Over the top of a parking tower, chain rollers run round a fixed half circle. Please design the arch outside them that keeps them on their track if the chain goes slack, and that guides them on the straights below.

From the centre of the half circle, the pins run at a radius of 601 mm. The rollers are 90 mm across, with treads 27.5 to 57.5 mm from the chain's middle plane; the guard's face belongs at 648 mm. It must reach 475 mm below the centre on both sides, where sliding tongues lead on to the rails.

Five clips hold it: one at the top, one each side at the centre's height, and one each side 400 mm below. On the straights a roller pushes outward with 10 kN; over the arch the chain's pull holds the rollers in. Outdoors, 120 a year.

The load falls on the straight ends. Midway between clips 400 mm apart, 10 kN gives 1 kN m. A flat bar of 50 × 30 mm, with its 50 mm set radially, sees 80 MPa, so S355 is ample.

I roll it from one bar: 475 mm straight, half a circle at a mean radius of 673 mm, and 475 mm straight again. That takes about 3.06 m of bar. Cut from plate, the same arch would need a blank of about 1.4 × 1.2 m, nearly all of it scrap.

The inner face comes to 648 mm, which leaves the rollers 2 mm. The bar's 30 mm lies across the tread, from 30 mm off the chain's plane outward. Bending the bar on edge is hard work for the rolls, so the arch is checked against a template before the clips are welded on.

The model, in build123d:

```python
"""Crown guard. x points up the tower; the origin is in the middle of the bar, at the foot of one straight.

The half circle's centre lies at x = 475, y = 673.
"""

import math
from collections import namedtuple
from build123d import *

Stock = namedtuple("Stock", "kind w h wall", defaults=(0, 0))  # w is the diameter of round stock


def sin(degrees):
    return math.sin(math.radians(degrees))


def cos(degrees):
    return math.cos(math.radians(degrees))


def polar(radius, degrees, centre=(0, 0)):
    return centre[0] + radius * cos(degrees), centre[1] + radius * sin(degrees)


PITCH = 460
WHEEL_PITCHES = 8
HALF_LINK = 180 / WHEEL_PITCHES
CHAIN_R = PITCH / 2 / sin(HALF_LINK)
ROLLER_D = 90
GUARD_BAR = Stock("rect", 50, 30)
TRACK_HALF = ROLLER_D / 2 + 2
GUARD_IN, GUARD_OUT = CHAIN_R + TRACK_HALF, CHAIN_R + TRACK_HALF + GUARD_BAR.w
GUARD_R = (GUARD_IN + GUARD_OUT) / 2
CROWN_SKIRT = 475
CROWN_GUARD = [CROWN_SKIRT, (180, GUARD_R), CROWN_SKIRT]  # bent pieces are lists of straights and (angle, radius)


def profile(stock, plane=Plane.XY):
    """The section of a stock bar: w along x, h along y. Channels stand on their back, angles on their corner."""
    with BuildSketch(plane) as s:
        if stock.kind == "box":
            RectangleRounded(stock.w, stock.h, 2 * stock.wall)
            RectangleRounded(stock.w - 2 * stock.wall, stock.h - 2 * stock.wall, stock.wall, mode=Mode.SUBTRACT)
        elif stock.kind == "channel":
            Rectangle(stock.w, stock.h, align=(Align.CENTER, Align.MIN))
            with Locations((0, stock.wall)):
                Rectangle(stock.w - 2 * stock.wall, stock.h, align=(Align.CENTER, Align.MIN), mode=Mode.SUBTRACT)
        elif stock.kind == "angle":
            Rectangle(stock.w, stock.wall, align=Align.MIN)
            Rectangle(stock.wall, stock.h, align=Align.MIN)
        elif stock.kind == "rect":
            Rectangle(stock.w, stock.h)
        else:
            Circle(stock.w / 2)
            if stock.wall:
                Circle(stock.w / 2 - stock.wall, mode=Mode.SUBTRACT)
    return s.sketch


def centre_line(moves, start=(0, 0)):
    """Straights and left-hand bends, setting out along x."""
    here, heading = start, 0
    with BuildLine() as line:
        for move in moves:
            if isinstance(move, tuple):
                angle, radius = move
                centre = polar(radius, heading + 90, here)
                CenterArc(centre, radius, heading - 90, angle)
                heading += angle
                here = polar(radius, heading - 90, centre)
            else:
                Line(here, polar(move, heading, here))
                here = polar(move, heading, here)
    return line.wire()


def bend(stock, moves):
    sweep(profile(stock, Plane.YZ), centre_line(moves))


with BuildPart() as p:
    bend(GUARD_BAR, CROWN_GUARD)

result = p.part
```
